Inside a sack gripper, two upright air cylinders push down on the filled sack so that it can't slide. Together they give 1,250 N. This part spreads the force over the sack.

Its top is screwed to the cylinders' end plates, each 46 mm wide and 118 long. Their centres lie 110 mm to either side of the gripper's middle, along the sack. Each has four M6 threads, 15 mm to either side across the sack and 24 mm along it. Underneath, a 2 mm rubber sheet is glued on, and the screws must stay within the plate.

The sack is woven, 660 mm wide and 750 long. The gripper's jaws leave a space of 686 mm across the sack. Travel is 100 mm. The gripper has little mass to spare. Nothing may snag the cloth. We build 300 a year.

Aluminium sheet keeps the mass down, and 5052-H32 bends without cracking. The flat is 200 × 440 mm, long enough to reach 51 mm past both end plates.

Pressure on the sack is about 15 kPa. The part that overhangs the end plates sideways bears some 10 MPa, so strength doesn't set the thickness. The screws do: an M6 countersink is about 3.4 mm deep and needs metal behind it. At 5 mm, 1.6 remain.

Both long edges are bent up by 30°, with 30 mm of flat. There the sack meets a rounded bend and not a cut edge, and the plate is stiffer between the two cylinders. Over the bends it is about 262 mm wide, well within the jaws.

The two short ends also lie on the sack. Left as cut, they would be square edges 5 mm thick with sharp corners, which can snag the cloth. So the four outer corners of the bent-up strips are rounded to 10 mm, and the plate's lower edge to 2 mm all the way round.

Eight countersunk holes from below match the end plates. The plate is laser-cut with its round corners. Its lower edge is rounded with a standard cutter while it is still flat, and then it is bent, and drilled in a jig. Apart from the jig, it needs no tool of its own.

The model, in FreeCAD:

```python
"""Press plate."""

import math
import FreeCAD as App
import Part
from FreeCAD import Vector

SIDES = (1, -1)
CORNERS = [(1, 1), (-1, 1), (-1, -1), (1, -1)]
PRESS_Y = 110
PRESS_SCREWS = (15, 24)
LENGTH, WIDTH, T = 200, 440, 5
BEND_ANGLE, FLAT = 30, 30
BEND_R = T  # The inner radius is one thickness
CORNER_R, RIM_R = 10, 2  # so that the cloth can't catch: the outer corners of the strips, and the lower edge
SCREW_D = 6.6
SINK_D = 13.44  # the diameter of a countersink's mouth


def flange_point(side, r, angle, along=0):
    """A point of the folded section: at radius r and angle of the bend, then along the flat."""
    a = math.radians(angle)
    x = LENGTH / 2 + r * math.sin(a) + along * math.cos(a)
    z = T + BEND_R - r * math.cos(a) + along * math.sin(a)
    return Vector(side * x, -WIDTH / 2, z)


def fold():
    """The sheet with a flange along each long side."""
    edges = []
    # along the lower face to +x, and back along the upper face
    for r, next_r, side in ((BEND_R + T, BEND_R, 1), (BEND_R, BEND_R + T, -1)):
        first = [flange_point(-side, r, a) for a in (BEND_ANGLE, BEND_ANGLE / 2, 0)]
        last = [flange_point(side, r, a) for a in (0, BEND_ANGLE / 2, BEND_ANGLE)]
        tip = flange_point(side, r, BEND_ANGLE, FLAT)
        edges += [
            Part.makeLine(flange_point(-side, r, BEND_ANGLE, FLAT), first[0]),
            Part.Arc(*first).toShape(),
            Part.makeLine(first[-1], last[0]),
            Part.Arc(*last).toShape(),
            Part.makeLine(last[-1], tip),
            Part.makeLine(tip, flange_point(side, next_r, BEND_ANGLE, FLAT)),
        ]
    return Part.Face(Part.Wire(edges)).extrude(Vector(0, WIDTH, 0))


def screw_hole():
    """A countersunk hole, up from its mouth at the origin."""
    r, mouth, depth = SCREW_D / 2, SINK_D / 2, T + 1
    profile = Part.makePolygon([
        Vector(0, 0, 0),
        Vector(mouth, 0, 0),
        Vector(r, 0, mouth - r),
        Vector(r, 0, depth),
        Vector(0, 0, depth),
        Vector(0, 0, 0),
    ])
    return Part.Face(profile).revolve(Vector(0, 0, 0), Vector(0, 0, 1), 360)


plate = fold()

# the four edges farthest from the middle
corner_edges = [e for e in plate.Edges if abs(e.Length - T) < 1e-3]
plate = plate.makeFillet(CORNER_R, corner_edges)

# from the short ends it runs on round the whole plate
rim_edges = [e for e in plate.Edges
             if abs(e.CenterOfMass.z) < 1e-3 and abs(abs(e.CenterOfMass.y) - WIDTH / 2) < 1e-3]
plate = plate.makeFillet(RIM_R, rim_edges)

# screw holes
hole = screw_hole()
holes = [hole.translated(Vector(a * PRESS_SCREWS[0], s * PRESS_Y + b * PRESS_SCREWS[1], 0))
         for s in SIDES for a, b in CORNERS]

result = plate.cut(holes)
Part.show(result)
```
